Model-truck tyres on a small robot must not creep or come off when it turns by skidding, so a ring on each side of the wheel clamps the tyre's bead to the plastic rim. The rim's end face runs from 65 to 82 mm in diameter, with five M2.5 threads evenly spaced on a 76 mm circle. Outside it lies the bead, 3 mm thick, in a step 2.4 mm deep that ends at 87 mm. The tyre's side wall begins at 87.6 mm and draws in to 87.4 about 2 mm outside the rim's face, and the 65 mm bore must stay open for the wheel nut's spanner. Mud, water and stones reach the ring. With eight on each robot, 400 are needed a year.

Pulled down to the rim's face, the ring squeezes the 3 mm bead to 2.4, a fifth of its thickness. So it needs a flat underside and enough stiffness between screws, and a plain laser-cut ring of 6061 gives both.

The outside is 87 mm, which covers the full width of the bead's step and stays 0.2 clear of the side wall at its narrowest. The bore matches the rim's 65. Five holes of 2.9 clear the M2.5 screws.

The screws stand 45 mm apart. Rubber of about 5 MPa, squeezed by a fifth over 2.5 mm, pushes with 2.5 N/mm. A section 11 wide and 2.5 thick, continuous over its screws, then bends about 0.03 mm, which is small beside the 0.6 mm squeeze. The holes are wider than the plate is thick, so the laser cuts them cleanly and no drilling is left.

The model, in CadQuery:

```python
"""Bead ring."""

import cadquery as cq

RIM_BORE = 65
RING_D, RING_T, RING_PCD, RING_SCREWS = 87, 2.5, 76, 5
CLEAR = {2: 2.4, 2.5: 2.9, 3: 3.4, 4: 4.5, 5: 5.5, 8: 8.4}


ring = (
    cq.Workplane("XY")
    .circle(RING_D / 2)
    .circle(RIM_BORE / 2)
    .polarArray(RING_PCD / 2, 0, 360, RING_SCREWS)
    .circle(CLEAR[2.5] / 2)
    .extrude(RING_T)
)

result = ring
```
